- Carries one main wheel of a 95 kg aircraft and springs on landing. The same piece must fit left and right.
- Datum: the aircraft's centre line, at the top of a level gear plate that reaches 64 mm out.
- The gear plate has two M6 threads for the leg's inner end, 18 mm out and 15 mm to either side of the leg's middle. A bar 20 mm wide, centred 54 mm out, clamps the leg down with a screw on each side of it.
- The wheel's middle is 478 mm out.
- An axle bracket takes the leg's foot on a pad 44 mm long, sloping down at 45°, with two M6 threads on the leg's middle line, 11 and 33 mm from the foot's end. The foot ends 393 mm out and 264 mm below the datum.
- The leg leaves the fuselage through a slot 61 mm wide fore and aft.
- Hard landing: 1,120 N upward at the wheel, many times over.
- A brake cable runs down the leg. Grit, salt and sun.
- 24 a year.

A flat plate can be both leg and spring, with no pivots or dampers to wear. It is cut from 16 mm 7075 by water jet, because a laser would leave fine cracks in the edges, and the edges are sanded smooth. The blank is then bent through 45° at 128 mm inside radius, eight times its thickness. The plate is rolled annealed, then solution treated and aged to T6, because it would crack if bent at full strength.

The leg is 56 mm wide at the fuselage, inside the 61 mm slot, and tapers to 40 mm at the foot, following the falling moment. Bending peaks under a clamp centred 54 mm out, near the gear plate's edge. There the lever is 424 mm: 475 N·m / 2,390 mm³ = 199 MPa, under half of yield.

No hole weakens that section. Two 6.6 mm holes sit near the inner end and two at the foot, where the moment is small. Both pairs are symmetrical about the middle, so one leg serves both sides. Paint keeps salt off.

The part in build123d (millimetres):

```python
"""Main leg. A flat leaf spring; x runs outboard from its inner end, which lies 6 mm out from the aircraft's centre line, and z = 0 is the gear plate's top."""

from build123d import *

CLEAR = {3: 3.4, 4: 4.5, 5: 5.5, 6: 6.6, 8: 9}  # clearance holes
LEG, LEG_FLAT, LEG_RADIUS, LEG_SLOPE, LEG_RUN, LEG_WIDTH = 16, 70, 128, 45, 320, (56, 40)
LEG_SCREWS = [(12, y) for y in (-15, 15)]
FOOT_SCREWS = (11, 33)
LEG_KNEE = Pos(LEG_FLAT, 0, -LEG_RADIUS) * Rot(0, LEG_SLOPE, 0) * Pos(0, 0, LEG_RADIUS)  # on the underside, x down the leg


def dots(spots, d):
    with Locations(*spots):
        Circle(d / 2, mode=Mode.SUBTRACT)


def window(spots, width, height, radius=0, mode=Mode.SUBTRACT):
    with Locations(*spots):
        RectangleRounded(width, height, radius, mode=mode) if radius else Rectangle(width, height, mode=mode)


def shape(points, radius=0):
    """A face with straight sides, counter-clockwise, and round corners if given."""
    area = sum(a[0] * b[1] - a[1] * b[0] for a, b in zip(points, [*points[1:], points[0]]))
    face = Face(Wire.make_polygon(points if area > 0 else points[::-1]))
    return face.fillet_2d(radius, face.vertices()) if radius else face


def leg_width(run):
    return LEG_WIDTH[0] + (LEG_WIDTH[1] - LEG_WIDTH[0]) * run / LEG_RUN


# it is rolled annealed, then solution treated and aged to T6
with BuildPart() as part:
    with BuildSketch():
        window([(LEG_FLAT / 2, 0)], LEG_FLAT, LEG_WIDTH[0], mode=Mode.ADD)
        dots(LEG_SCREWS, CLEAR[6])
    extrude(amount=LEG)
    revolve(part.faces().sort_by(Axis.X)[-1], Axis((LEG_FLAT, 0, -LEG_RADIUS), (0, 1, 0)), LEG_SLOPE)
    with BuildSketch(Plane(LEG_KNEE)):
        add(shape([(run, k * leg_width(run) / 2) for run, k in ((0, -1), (LEG_RUN, -1), (LEG_RUN, 1), (0, 1))]))
        dots([(LEG_RUN - s, 0) for s in FOOT_SCREWS], CLEAR[6])
    extrude(amount=LEG)

result = part.part
```
